A slide stainer weighs its reagent carton to warn when it runs low. Design the tray between the load cell and the drip pan that the carton stands in.

Measure from the cell's centre at its top face, x to the rear. The cell bears on a pad 13 wide from y 15 to 40, with M4 threads at y 20 and 35. Four overload stops at (±14, ±70) end 0.4 below that face. The pan's base is 66.5 × 347.5, centred on the cell, its lower edges are rounded 5.75, and its sides lean out 4°. To come out, the pan is lifted 20, then moved 5.5 rearward.

The carton weighs 1.3 kg. The user pushes needles into it at y 0 and ±91, with up to 30 N each. Walls stand at x −39.5 and 42.5 and at y ±188. Stain with methanol may drip here. We need 1,000 a year.

The tray has to hold the pan in place, pass its weight to a small pad and meet the stops before the cell is overloaded. It is laser cut from 5052-H32 sheet and folded.

The sheet is 3 thick because of the two M4 countersunk screws. Their heads must lie flush under the pan and are about 2.5 deep, so in 2 sheet they would reach through to the cell.

The floor is 75 × 320 and covers all four stops. Its long sides stand 12 above it and 69 apart. The pan is 68.2 wide at that height, so it drops in with 0.4 a side, and a lift of 20 clears the rim. The sides also stiffen the long overhang beyond the cell's pad. The end lips are only 40 wide, so no two bends meet at a corner and nothing needs welding.

The model, in build123d:

```python
"""Pack tray. The cell's centre at its top face lies at (343.5, 0, 52); x runs to the rear and z up."""

from build123d import *

T = 2
CLEAR = {3: 3.4, 4: 4.5}
SINK_D = 9
CELL_X, CELL_HOLES, TRAY_Z, TRAY_T = 343.5, (20, 35), 52, 3
PAN = (63, 344, 40)


def at_x(x):
    return Plane.YZ.offset(x)


def at_y(y):
    return Plane.XZ.offset(-y)


def folded(plane, path, width, t=T, radius=None):
    """A strip of sheet along the middle line path, bent at an inside radius of one thickness."""
    points, inside = [Vector(point) for point in path], radius or t
    normals = [Vector(0, 0, 1).cross(b - a).normalized() for a, b in zip(points, points[1:])]
    mitres = [(a + b) * t / 2 / (1 + a.dot(b)) for a, b in zip(normals[:1] + normals, normals + normals[-1:])]
    right, left = [[point + mitre * side for point, mitre in zip(points, mitres)] for side in (-1, 1)]
    with BuildPart() as p:
        with BuildSketch(plane) as s:
            Polygon(*right, *left[::-1], align=None)
            for a, b, *bend in zip(normals, normals[1:], left[1:], right[1:]):
                for corner, r in zip(bend if a.cross(b).Z > 0 else bend[::-1], (inside, inside + t)):
                    fillet(s.vertices().sort_by_distance(corner)[0], r)
        extrude(amount=width, dir=plane.z_dir)
    return p.part


side, end, low, rim = PAN[0] / 2 + 4.5, PAN[1] / 2 + 5.5, TRAY_Z + TRAY_T / 2, TRAY_Z + 15
with BuildPart() as p:
    add(folded(at_y(160), [(CELL_X - side, rim), (CELL_X - side, low), (CELL_X + side, low), (CELL_X + side, rim)], 2 * 160, TRAY_T))
    add(folded(at_x(CELL_X - 20), [(-end, rim), (-end, low), (end, low), (end, rim)], 2 * 20, TRAY_T))
    with Locations(*[(CELL_X, y, TRAY_Z + TRAY_T) for y in CELL_HOLES]):
        CounterSinkHole(CLEAR[4] / 2, SINK_D / 2, TRAY_T, 90)

result = p.part
```
